A diesel drives a gearbox through three wedge belts. The driven pulley surrounds a bought dry clutch, to save width.

Datum: the clutch drum's rear shoulder; outward is positive, in mm.

- Speed: 1,350 rpm, from a pulley of 115 datum diameter at 2,200 rpm.
- Belts: XPB, in grooves to ISO 4183 SPB, centred at 4, 23 and 42. Together they pull with 3 kN.
- Clutch drum: 131.9 diameter from 0 to 55, with a 100 diameter nose behind the shoulder. Six M6 threads in the shoulder at radius 59, the first at 25°.
- Cover: sits on the outer face at 55, with six M6 screws at radius 72.5, the first at 10°.
- Torque: the clutch slips at 320 Nm.
- Dust and heat from the clutch.
- 200 a year.

The speeds ask for 115 × 2,200/1,350 = 187 mm datum diameter, which is 194 mm outside. At this size the groove angle is 34°.

I cast it in iron and turn it. Cast iron wears well against belts, and its rim speed here is only 13.7 m/s. A ring-shaped casting saves cutting the clutch's space out of a solid disc, which pays for a simple pattern at 200 a year.

The 132 mm bore centres the drum, and an 8 mm web behind it takes the six screws. At 320 Nm each carries 0.9 kN sideways, which clamping friction can hold. The web's 102 mm hole clears the drum's nose.

Between bore and groove bottoms the wall is 13.5 mm. The cover's M6 threads go into it from the outer face, 14 mm deep, with 3.5 mm of metal inside them and 4 mm outside. That is the tightest place.

CAD program (CadQuery, mm):

```python
"""Clutch pulley. z runs outward; the drum's rear shoulder, the brief's datum, is at z = 190."""

from math import radians, tan
import cadquery as cq

PITCH = 1  # M6
CLEAR = 6.6  # M6

GROOVES = (232, 213, 194)
GROOVE_HALF = 8.1
GROOVE_DEPTH = 17.5
FLANK = tan(radians(17))
CLUTCH_PULLEY_D = 194
PULLEY_FACE = 245
COVER_SCREWS = (72.5, 10, 360, 6)  # radius, start angle, span, count
PACK_SCREWS = (59, 25, 360, 6)
PACK_D = 132
PACK_SEAT = 190


def vee_grooves(r, places):
    foot = GROOVE_HALF - GROOVE_DEPTH * FLANK
    return [
        p
        for z in sorted(places)
        for p in (
            (r, z - GROOVE_HALF),
            (r - GROOVE_DEPTH, z - foot),
            (r - GROOVE_DEPTH, z + foot),
            (r, z + GROOVE_HALF),
        )
    ]


r = CLUTCH_PULLEY_D / 2
bore = 102 / 2
pack = PACK_D / 2

# Half section in (radius, z), with its 1 mm chamfers
profile = [
    (bore, 183),
    (bore + 1, 182),
    (r - 1, 182),
    (r, 183),
    *vee_grooves(r, GROOVES),
    (r, PULLEY_FACE - 1),
    (r - 1, PULLEY_FACE),
    (pack + 1, PULLEY_FACE),
    (pack, PULLEY_FACE - 1),
    (pack, PACK_SEAT),
    (bore, PACK_SEAT),
]
pulley = cq.Workplane("XZ").polyline(profile).close().revolve(360, (0, 0, 0), (0, 1, 0))

# Clearance holes for the pack screws
pack_holes = (
    cq.Workplane("XY", origin=(0, 0, 182))
    .polarArray(*PACK_SCREWS)
    .circle(CLEAR / 2)
    .extrude(PACK_SEAT - 182)
)
pulley = pulley.cut(pack_holes)

# Blind tapped holes, drilled three pitches deeper than the thread
m, depth = 6, 14
drill_r = (m - PITCH) / 2
drilled = depth + 3 * PITCH
tapped = (
    cq.Workplane("XZ")
    .polyline([
        (0, 1),
        (m / 2, 1),
        (m / 2, -depth),
        (drill_r, -depth),
        (drill_r, -drilled),
        (0, -drilled - drill_r / tan(radians(59))),
    ])
    .close()
    .revolve(360, (0, 0, 0), (0, 1, 0))
    .val()
)
cover_holes = (
    cq.Workplane("XY", origin=(0, 0, PULLEY_FACE))
    .polarArray(*COVER_SCREWS)
    .eachpoint(lambda loc: tapped.moved(loc), True)
)
pulley = pulley.cut(cover_holes)

result = pulley
```
